- Job: floor of a small tracked machine's chassis, under its battery drawer and control box.
- Datum: the underside, on the machine's middle line; x forward.
- It lies on three cross tubes, 40 mm wide, at x = -345, 0 and 354, and meets the front panel at x = 617.
- Posts stand beside it, with inner faces at y = ±240. Motor controllers drop out behind x = -370.
- The drawer slides on two 20 mm wear strips at y = -195 and -45, from x = -330 to 610.
- Two drawer guides, bars 4 mm wide and 12 mm high, are welded on the floor beside the strips, at y = -219 and -21, over the same length.
- The control box is held from below by M6 bolts at x = 280 and 480, y = 34 and 124.
- A shunt sits on two press-in M4 studs at x = -162 and -78, y = 190.
- Load: 31 kg of batteries, at 3 g on bumps.
- Mud and water get in and must get out.
- 300 a year.

The floor has to be flat for the drawer, stiff between the cross tubes and open to drain. I cut it from 2 mm S235 and fold up both long edges. It is welded in and powder coated with the chassis.

It is 982 mm long and 476 mm wide, which leaves 2 mm to the posts on each side. The 25 mm lips stiffen the edges, but the inner wear strip lies 193 mm from the nearer one, too far for 2 mm sheet to bring its load there. The drawer guide beside it does that work. With all the batteries in one bay at 3 g, each strip bears 456 N, and 456 N × 354 mm / 8 is 20 N m. The guide and 60 mm of floor under it have a modulus of about 210 mm³, so the stress is 97 MPa, against a yield of 235 MPa.

The box's four holes are 7.6 mm, which gives its M6 bolts room to find their nuts. The stud holes are 4 mm. Four 20 mm drains lie at x = ±170, at y = -120 and 110. The first pair sits midway between the wear strips, so the drawer's path drains too.

CAD program (OpenSCAD, mm):

```openscad
// Tray.

$fn = 96;

TUBE = 40;
POST_X = [-345, 354];
FRAME_X = [-633, 617];
TRAY_T = 2;
TRAY_Y = 238;
TRAY_LIP = 25;
BATTERY_Y = -120;
BOX_X = 380;
BOX_Y = 79;
BOX_BOLTS = [for (x = [-100, 100], y = [-45, 45]) [x, y]];
FUSE_SPAN = 84;
SHUNT_AT = [-120, 190];
CLEAR_M6 = 6.6;
eps = 0.01;

SHUNT_STUDS = [for (s = [-1, 1]) [SHUNT_AT[0] + s * FUSE_SPAN / 2, SHUNT_AT[1]]];

// The plane across the machine at x, sketched in y and z.
module across(x) {
    translate([x, 0, 0]) rotate([90, 0, 90]) children();
}

// A trough's outline, half_width to each side, with its two bottom corners rounded.
module trough(half_width, bottom, top, r) {
    hull() {
        for (s = [-1, 1])
            translate([s * (half_width - r), bottom + r]) circle(r);
        translate([-half_width, top - 1]) square([2 * half_width, 1]);
    }
}

// The section of the folded sheet: t thick, r is the inside radius.
module folded(half_width, lip, t, r) {
    difference() {
        trough(half_width, 0, lip, r + t);
        trough(half_width - t, t, lip + eps, r);
    }
}

module hole(r) {
    translate([0, 0, -eps]) cylinder(r = r, h = TRAY_T + 2 * eps);
}

module tray() {
    difference() {
        across(POST_X[0] - TUBE / 2)
            linear_extrude(FRAME_X[1] - POST_X[0] + TUBE / 2)
                folded(TRAY_Y, TRAY_LIP, TRAY_T, TRAY_T);
        for (p = BOX_BOLTS)
            translate([BOX_X + p[0], BOX_Y + p[1], 0]) hole(CLEAR_M6 / 2 + 0.5);
        for (p = SHUNT_STUDS)
            translate(p) hole(2);
        for (x = [-170, 170], y = [BATTERY_Y, 110])  // drains
            translate([x, y, 0]) hole(10);
    }
}

tray();
```
